The lower end of a wall-hung motor drive is held by two M10 bolts, which are in the wall before the drive is lifted on. This part connects the cabinet to them.

- Datum: wall face, cabinet's middle (x), cabinet's lower end (z).
- Bolts at x = ±100, z 12.5 when the drive hangs. The drive reaches this place by moving 20 mm straight down, once the heads of the upper bolts have passed through its 22 mm keyholes.
- If the upper bolts stand a little low, the lower pair carries all 65 kg: 320 N each.
- Side lips, 1.5 mm thick, lie on the wall from x = ±143 outward.
- The back plate's rear face is 1.5 mm from the wall. From x 77 to 130 on both sides it is cut away up to z 26, so that the bolts clamp this part alone.
- The hall is hosed down, and water creeps between the sheets.
- 2,000 are needed a year.

Since the drive comes down on to bolts that are already there, the slots are open at the lower edge. Closed holes would mean taking the bolts out first. Each slot is 11 mm wide, 0.5 mm clear on both sides of the shank, and ends at z 18. Before the 20 mm drop the shank's top is 2.5 mm below the flange. A hexagon head, up to 18.5 mm over its corners, reaches 1.75 mm above the edge there, but it does so in the slot's open mouth: level with the edge it is at most 2 x √(9.25² - 7.5²) = 10.8 mm wide, and the mouth is 11 mm. If a bolt stands 0.5 mm to one side, which is all that the slot takes, the drive has to be held √(9.25² - 5²) - 7.5 = 0.3 mm higher first. The keyholes allow up to (22 - 18.5) / 2 = 1.75 mm; hanging the drive is still to be tested.

The rest is a flat piece, 285 x 80 mm, laser cut from 1.5 mm sheet. That thickness puts it in one plane with the side lips, so the cabinet lies flat on the wall. Above the back plate's cut-outs it laps that plate over 54 mm of height, where it is spot welded.

If the lower bolts take the weight, each slot's end bears on 10 x 1.5 mm: 320 / 15 is 21 MPa.

The sheet is galvanised DX51D, because powder applied after welding leaves the lap bare.

The model, in build123d:

```python
"""Bottom flange, lying on its back.

The origin is the brief's datum. X runs along x, Y up the wall along the brief's z, and Z out from the wall.
"""

from build123d import *

def grid(xs, zs):
    return [(x, z) for z in zs for x in xs]


def pair(offset, middle=0):
    return (middle - offset, middle + offset)


WIDTH = 330
HEIGHT = 865
HALF = WIDTH / 2
SHEET, PLATE = 1.5, 3  # every bend has an inside radius of one thickness
INNER = HALF - SHEET
BOX_BOTTOM, BOX_TOP, SEAM = 30, 830, 457
DUCT = 135  # depth of the air duct; the heat sink's face lies here
BAY = DUCT + SHEET  # back of the sealed compartment
RIM = 290
REAR_LIP = 22
WALL_BOLT_X = pair(100)  # M10 wall bolts
KEYHOLE_SLOT = 11
WALL_BOLT_Z = (12.5, 852.5)
FLANGE_HEIGHT = 80
GUIDE = 27
GLAND_D = 233
FOAM_SET = 2
GLAND_PLATE_Z = BOX_BOTTOM - FOAM_SET - PLATE
COVER_GAP = 0.5
UPPER_SPAN, LOWER_SPAN = (SEAM + COVER_GAP, BOX_TOP), (BOX_BOTTOM, SEAM - COVER_GAP)
KEYPAD_Z = 562.5
BEZEL_FACE = 313
POCKET_FLOOR = 300
FOIL_SIZE, FOIL_BAR = (76, 46.5), 3
FOIL = 0.25
FOIL_Z = pair((FOIL_SIZE[1] + FOIL_BAR) / 2, KEYPAD_Z)  # keys, display
KEYS_Z = 543.5
BOARD = 1.6
KEYPAD_BOARD_FACE = 305.5
FAN_D = 80
TRAY_Z = 795
LEDGE_D = pair(35, FAN_D)
SINK_Z = 415
MODULE_HEIGHT = 30
INVERTER_Z = 350
BUS = DUCT + MODULE_HEIGHT  # level of every module, capacitor and choke terminal
CAN_Z = (108, 200)
BAR = 3
LINK = 2.5
FILM = 0.5
PLUS_LEVEL = BUS + LINK + FILM
TERMINAL_Z = 195
BLOCK_X = (-97.5, 0, 97.5)
SPACER = 50
SHIELD_SPACER = 55
SHELF_SHEET = 2.5
SHELF = BAY + SPACER  # underside of the terminal plate
SHELF_TOP = SHELF + SHELF_SHEET
BLOCK_HEIGHT = 17
RISER = 26
RISER_Z = (160, 240)
MOTOR_LEVEL = SHELF_TOP + BLOCK_HEIGHT
MAINS_LEVEL = MOTOR_LEVEL + RISER
LINK_GUARD_Z = (50, 167)
SHIELD_D = SHELF_TOP + SHIELD_SPACER
SHIELD_STEP = -39.5
DECK = SHELF_TOP + SPACER
DECK_HALF = 108
DECK_LEG_Z = 575
STIRRER = (56, 560)
GUARD = 2
DATUM = {
    "side": (HALF, HEIGHT / 2, 0), "back plate": (0, HEIGHT / 2, SHEET), "top flange": (0, HEIGHT, 0), "bottom flange": (0, 0, 0),
    "partition": (0, SINK_Z, DUCT), "roof": (0, BOX_TOP, DUCT), "floor": (0, BOX_BOTTOM, DUCT), "air guide": (0, BOX_BOTTOM, GUIDE),
    "earth rail": (0, BOX_BOTTOM + SHEET, SHELF), "fan ledge": (INNER, TRAY_Z, sum(LEDGE_D) / 2), "rail seat": (0, SEAM, RIM - 2 * SHEET),
    "cross rail": (0, SEAM, RIM), "grille": (0, BOX_BOTTOM, DUCT / 2), "gland plate": (0, GLAND_PLATE_Z, GLAND_D), "fan tray": (0, TRAY_Z, FAN_D),
    "upper cover": (0, sum(UPPER_SPAN) / 2, RIM), "lower cover": (0, sum(LOWER_SPAN) / 2, RIM),
    "bezel": (0, KEYPAD_Z, POCKET_FLOOR), "key foil": (0, FOIL_Z[0], BEZEL_FACE - FOIL), "display foil": (0, FOIL_Z[1], BEZEL_FACE - FOIL),
    "key mat": (0, KEYS_Z, KEYPAD_BOARD_FACE), "keypad board": (0, KEYPAD_Z, KEYPAD_BOARD_FACE - BOARD),
    "sink": (0, SINK_Z, DUCT), "minus plate": (0, INVERTER_Z, BUS), "middle plate": (0, sum(CAN_Z) / 2, BUS),
    "film": (0, INVERTER_Z, BUS + LINK), "plus plate": (0, INVERTER_Z, PLUS_LEVEL),
    "terminal plate": (0, TERMINAL_Z, SHELF), "riser": (BLOCK_X[0], TERMINAL_Z, SHELF_TOP), "shield": (0, TERMINAL_Z, SHIELD_D),
    "core case": (BLOCK_X[0], RISER_Z[1], MAINS_LEVEL + BAR / 2), "deck": (0, DECK_LEG_Z, DECK),
    "guard": (DECK_HALF, INVERTER_Z, DECK + SHEET), "filter guard": (SHIELD_STEP, INVERTER_Z, DECK + SHEET),
    "stirrer plate": (*STIRRER, DECK + SHEET), "link guard": (0, LINK_GUARD_Z[0], SHELF_TOP + GUARD / 2),
}
CUT = Mode.SUBTRACT


def front(datum, d=None):
    """Sketch in (x, z) at depth d; it extrudes toward the viewer."""
    return Plane((-datum[0], -datum[1], 0 if d is None else d - datum[2]), x_dir=(1, 0, 0), z_dir=(0, 0, 1))


def patch(us, vs, radius=0, mode=Mode.ADD):
    """A rectangle between two pairs of limits."""
    size = abs(us[1] - us[0]), abs(vs[1] - vs[0])
    with Locations((sum(us) / 2, sum(vs) / 2)):
        if radius:
            RectangleRounded(*size, radius, mode=mode)
        else:
            Rectangle(*size, mode=mode)


with BuildPart() as flange:
    with BuildSketch(front(DATUM["bottom flange"])):
        patch(pair(HALF - REAR_LIP - 0.5), (0, FLANGE_HEIGHT), 1)
        with Locations(*grid(WALL_BOLT_X, [0])):  # open slots for M10 wall bolts
            SlotCenterToCenter(2 * WALL_BOLT_Z[0], KEYHOLE_SLOT, rotation=90, mode=CUT)
    extrude(amount=SHEET)

result = flange.part
```
